When a router spindle's cable is unplugged, its connector must be covered against wood dust, and the cover must not get lost. The same part seals the connector's flange to the terminal box at all times.

- Flange: 29 mm square, with four M2.5 screws on a 22 mm square. The connector's 19.6 mm sleeve passes through into the box.
- Box: a stop 5 mm across and 1.2 mm high surrounds each screw, and sets the gap to be sealed.
- Shell: M21 x 1 outside thread; its open end stands 12 mm out from the flange's rear face.
- Use: pushed on and pulled off by hand.
- Room: when open it stays within 40 mm of the connector's centre, measured sideways. The fan cover lies 16 mm below that centre.
- Surroundings: workshop dust; the housing beneath reaches 85 °C.
- Volume: 3,000 a year, one per spindle.

Lid, strap and flange seal are one piece of nitrile rubber, compression moulded. The connector's own screws hold the seal, so they also keep the lid from getting lost.

The seal is a 29 mm square pad, 1.5 mm thick, with a 20 mm hole for the sleeve. Four 5 mm holes let the box's stops through, and the flange squeezes the rubber to their 1.2 mm, or by 20 %.

The lid's cup has a 21 mm bore to fit over the thread. A bead at its mouth narrows it to 20 mm, so it stretches by 5 % and grips the thread. A tab reaches 8 mm beyond the lid for the fingers.

About 15 mm of strap spans the 13 mm from pad to lid. It is moulded with a 68° bend, so that the open lid reaches 39 mm to the side. Moulded flat, it would reach about 65 mm and break the 40 mm limit.

The model, in build123d:

```python
"""Dust cap, as moulded.

The origin is the middle of the lid's outer face, and the cup opens toward +Z.
PAD is the middle of the seal's box side, on the connector's axis.
"""

from build123d import *

EDGE = 0.5
PORT_D = 20
STOP_D = 5
RUBBER_T = 1.5
PLUG_FLANGE = 29
PLUG_CORNER = 3
PLUG_SCREWS = 22
SHELL_D = 21
STRAP_W, STRAP_R, STRAP_ANGLE, STRAP_RUN = 6.5, 10, 68, 17.5
LID_D, CUP_D, CUP_L, BEAD, TAB_W, TAB_REACH = 27.5, 24.5, 7.5, 0.5, 7, 22


def corners(across, along):
    return [(x * across / 2, y * along / 2) for x, y in ((1, 1), (-1, 1), (-1, -1), (1, -1))]


PLUG_HOLES = corners(PLUG_SCREWS, PLUG_SCREWS)
PAD = Pos(STRAP_RUN, 0, STRAP_R) * Rot(0, -STRAP_ANGLE, 0) * Pos(PLUG_FLANGE / 2, 0, -STRAP_R)

with BuildPart() as cap:
    with BuildSketch():
        Circle(LID_D / 2)
        Rectangle(STRAP_RUN, STRAP_W, align=(Align.MIN, Align.CENTER))
        with Locations((-TAB_REACH / 2, 0)):
            SlotOverall(TAB_REACH, TAB_W)
    extrude(amount=RUBBER_T)
    revolve(cap.faces().sort_by(Axis.X)[-1], Axis((STRAP_RUN, 0, STRAP_R), (0, -1, 0)), STRAP_ANGLE)
    with BuildSketch(PAD):
        RectangleRounded(PLUG_FLANGE, PLUG_FLANGE, PLUG_CORNER)
        Circle(PORT_D / 2, mode=Mode.SUBTRACT)
        with Locations(*PLUG_HOLES):
            Circle(STOP_D / 2, mode=Mode.SUBTRACT)
    extrude(amount=RUBBER_T)
    with BuildSketch(Plane.XZ) as cup:  # the bead in its mouth grips the connector's thread
        with Locations((CUP_D / 2, CUP_L)):
            Rectangle((CUP_D - SHELL_D) / 2, CUP_L - RUBBER_T, align=Align.MAX)
            Rectangle((CUP_D - SHELL_D) / 2 + BEAD, RUBBER_T, align=Align.MAX)
        fillet(cup.vertices().group_by(Axis.Y)[-1], EDGE)
    revolve()

result = cap.part
```
